For an exoskeleton's hip, one link has to join the thigh's drive and a handlebar socket, both on its outer side, to a sliding block on its inner side. From the hip axis, the drive's hub has a 16 mm pilot, a 5 mm dowel 22 mm above and six M6 on a 44 mm circle, two of them 30 degrees either side of the dowel; the socket takes M6 screws 37 and 83 mm rearward at 72 and 100 up, one more M6 60 rearward and 86 up, and an M8 set screw 60 rearward and 100 up; the block takes M8 screws 207 and 227 rearward at 49 and 111 up, just ahead of rods whose 32 mm end washers are centred 258 rearward. An 8 mm pin on the thigh, 50.5 mm from the axis, must be stopped three degrees outside a swing of 21 back to 108 forward, and a 118 mm cover, held by the hub's screws, keeps fingers from it on the inner side; the grip carries 490 N 385 mm ahead of the axis, the drive peaks at 82 N m, and 200 plates are made yearly, for left and right.

All three neighbours bolt to parallel faces, so a flat plate does the job. It is laser cut from 12 mm 6061-T6; pilot, dowel and screw holes are then made in one jig, since they set the hip's axis. Apart from small lead-ins, both faces are alike, so it is turned over for the other side.

The greatest bending is at the block's first screws, when the drive swings the thigh forward and its reaction adds to the grip's load: 490 N x 592 mm + 82 N m = 372 N m. The arm is 87 mm deep there, and with two 9 mm holes taken off it sees about 36 MPa. The depth gives stiffness, and room for screws 62 mm apart. The rear edge stops 238 mm behind the axis, 4 mm short of the rods' washers.

Round the hub the plate is a 120 mm disc with a closed arc slot, 9 mm wide, whose ends stop the pin. At peak torque the pin presses with 82 / 0.0505 = 1.6 kN along the slot, not against the 5 mm rim outside it. A slim fingertip can enter the slot, so the drive is run only with the cover on.

The model, in OpenSCAD:

```openscad
// Hip plate. About the hip axis, x down and y forward; turned over, it serves the other side.

$fn = 180;
eps = 0.01;

HIP_Z = 925;
HIP_RANGE = [-21, 108];
OVERRUN = 3;  // the hard stops lie this far outside a driven range
CLEAR_6 = 6.6;
CLEAR_8 = 9;
LEAD = 0.5;  // lead-in of seats and spigots
WIDTH_ROD_Y = 258;
WIDTH_ROD_Z = 1005;
SLIDER_SCREWS = grid_of([-51, -31], [-31, 31]);  // from the middle between the rods
BAR_T = 12;
STEM_Y = 60;
STEM_Z = 987;
SOCKET_H = 48;
SOCKET_SCREWS = grid_of([-23, 23], [10, 38]);
STEM_CLAMP_Z = 38;
HOOD_H = 61;
HUB_SCREWS = circle_of(44, 6, 30);
HUB_DOWEL = [-22, 0];
PILOT_D = 16;
STOP_PIN_D = 8;
STOP_PIN_R = 50.5;
STOP_SLOT = 9;
DISC_D = 120;

HIP_PLATE_SLIDER = [for (s = SLIDER_SCREWS) [HIP_Z - WIDTH_ROD_Z - s.y, -WIDTH_ROD_Y - s.x]];
HIP_PLATE_SOCKET = [for (s = SOCKET_SCREWS) [HIP_Z - STEM_Z - s.y, s.x - STEM_Y]];
HIP_PLATE_STEM = [HIP_Z - STEM_Z - SOCKET_H / 2, -STEM_Y];
HIP_PLATE_CLAMP = [HIP_Z - STEM_Z - STEM_CLAMP_Z, -STEM_Y];

top = HIP_Z - STEM_Z - HOOD_H;
rear = 20 - WIDTH_ROD_Y;

// Evenly spaced places on a bolt circle.
function circle_of(d, count, first = 0) =
    [for (k = [0 : count - 1]) d / 2 * [cos(first + 360 * k / count), sin(first + 360 * k / count)]];

function grid_of(xs, ys) = [for (x = xs, y = ys) [x, y]];

function xy(c) = [c.x, c.y];
function unit(v) = v / norm(v);

// Points of the arc that rounds corner b between its neighbours a and c.
function rounded(a, b, c, r) =
    let (
        u = unit(a - b),
        v = unit(c - b),
        half = acos(u * v) / 2,
        middle = b + unit(u + v) * r / sin(half),
        start = b + u * r / tan(half) - middle,
        first = atan2(start.y, start.x),
        turn = (cross(u, v) < 0 ? 1 : -1) * (180 - 2 * half),
        steps = ceil(abs(turn) / 360 * $fn)
    )
    [for (i = [0 : steps]) middle + r * [cos(first + turn * i / steps), sin(first + turn * i / steps)]];

// Through holes at places.
module drill(places, d)
    for (p = places)
        translate([p.x, p.y, -eps])
            cylinder(d = d, h = BAR_T + 2 * eps);

// A face from corners [x, y] or [x, y, radius].
module contour(corners) {
    n = len(corners);
    polygon([
        for (i = [0 : n - 1])
            let (c = corners[i])
            each len(c) == 3
                ? rounded(xy(corners[(i + n - 1) % n]), xy(c), xy(corners[(i + 1) % n]), c[2])
                : [c]
    ]);
}

// A closed slot that stops a pin at two angles.
module arc_slot(radius, first, last, width, pin) {
    slack = (width - pin) / 2 / radius * 180 / PI;
    from = first + slack;
    to = last - slack;
    steps = ceil((to - from) / 360 * $fn);
    angles = [for (i = [0 : steps]) from + (to - from) * i / steps];

    polygon([
        for (a = angles) (radius + width / 2) * [cos(a), sin(a)],
        for (i = [steps : -1 : 0]) (radius - width / 2) * [cos(angles[i]), sin(angles[i])]
    ]);
    for (a = [from, to])
        rotate(a)
            translate([radius, 0])
                circle(d = width);
}

// Pilot, dowel and screw holes by which a link takes a drive's hub.
module output_flange() {
    drill([[0, 0]], PILOT_D);
    translate([0, 0, BAR_T - LEAD])
        cylinder(r1 = PILOT_D / 2, r2 = PILOT_D / 2 + LEAD + eps, h = LEAD + eps);
    drill([HUB_DOWEL], 5);
    drill(HUB_SCREWS, CLEAR_6);
}

difference() {
    linear_extrude(BAR_T)
        difference() {
            union() {
                circle(d = DISC_D);
                contour([
                    [0, 0], [-45, 8], [top, -20, 25], [top, rear, 6],
                    [-36, rear, 6], [-36, -110, 60], [5, -45]
                ]);
            }
            arc_slot(STOP_PIN_R, HIP_RANGE[0] - OVERRUN, HIP_RANGE[1] + OVERRUN, STOP_SLOT, STOP_PIN_D);
        }
    output_flange();
    drill(HIP_PLATE_SLIDER, CLEAR_8);
    drill([each HIP_PLATE_SOCKET, HIP_PLATE_STEM], CLEAR_6);
    drill([HIP_PLATE_CLAMP], 8);  // a set screw takes the play out of the handlebar's stem
}
```
